- Keeps clippings and stones that the cutting disc throws up away from the motor and the rubber boot above it.
- It doesn't turn, but moves up and down with the motor's carrier.
- Datum: the carrier's flat underside on the motor's axis, z up, in mm.
- Carrier: flat, 64 mm across. Three M4 threads of the motor, 4 mm behind that face, on a 23 mm radius, at 60°, 180° and 300°. Between them, at 0°, 120° and 240°, are screw heads 8 mm across and 3.1 mm high.
- A 30 mm hub turns in the middle, from z -2 down.
- Disc: 177 mm across, its top at z -16. Blades sweep a 200 mm circle at z -27.4 and below.
- At the top of the carrier's travel the mower's floor comes down to z 1.2. Round the shield is an opening of 222 mm.
- Wet grass at up to 27 m/s. 20,000 a year.

Wet grass sticks less to polypropylene than to most plastics, and a thrown stone dents it rather than cracks it. I mould it 2 mm thick, with the sprue on the flat near the hub.

The top is flat against the carrier, since the floor comes within 1.2 mm of it. From 50 mm radius it slopes down by 7 mm, and at the edge it turns into a rim that ends at z -22. The rim catches what flies outward and stiffens the thin plate. It stays 5 mm above the blades, so they cut freely below it.

At 216 mm across, it leaves 3 mm all round in the opening. The bore is 32 mm, 1 mm clear of the turning hub. Three 4.5 mm holes take its own screws, and three of 9 mm let the motor's screw heads through. The shield thus comes off without loosening the motor.

CAD program (CadQuery, mm):

```python
"""Blade shield. z = 0 lies against the carrier."""

import cadquery as cq

HUB_D = 30
SHIELD_R = 108
SHIELD_WALL = 2
MOTOR_SCREW_R = 23

w, r = SHIELD_WALL, SHIELD_R

# (r, z, corner radius)
top = [(HUB_D / 2 + 1, 0, 0), (50, 0, 40), (r - 2, -7, 8), (r, -22, 0)]
under = [(r - w, -22, 0), (r - 3.8, -8.8, 6), (49.9, -w, 38), (HUB_D / 2 + 1, -w, 0)]
corners = top + under

points = [(x, z) for x, z, _ in corners]
profile = cq.Sketch().polygon(points + points[:1])
for x, z, bend in corners:
    if bend:
        profile = profile.vertices(cq.selectors.NearestToPointSelector((x, z, 0))).fillet(bend).reset()

shield = cq.Workplane("XZ").placeSketch(profile).revolve(360, (0, 0, 0), (0, 1, 0))

shield = (
    shield.copyWorkplane(cq.Workplane("XY"))
    .polarArray(MOTOR_SCREW_R, 60, 360, 3)
    .hole(4.5, 4)
    .polarArray(MOTOR_SCREW_R, 0, 360, 3)
    .hole(9, 4)
)

result = shield
```
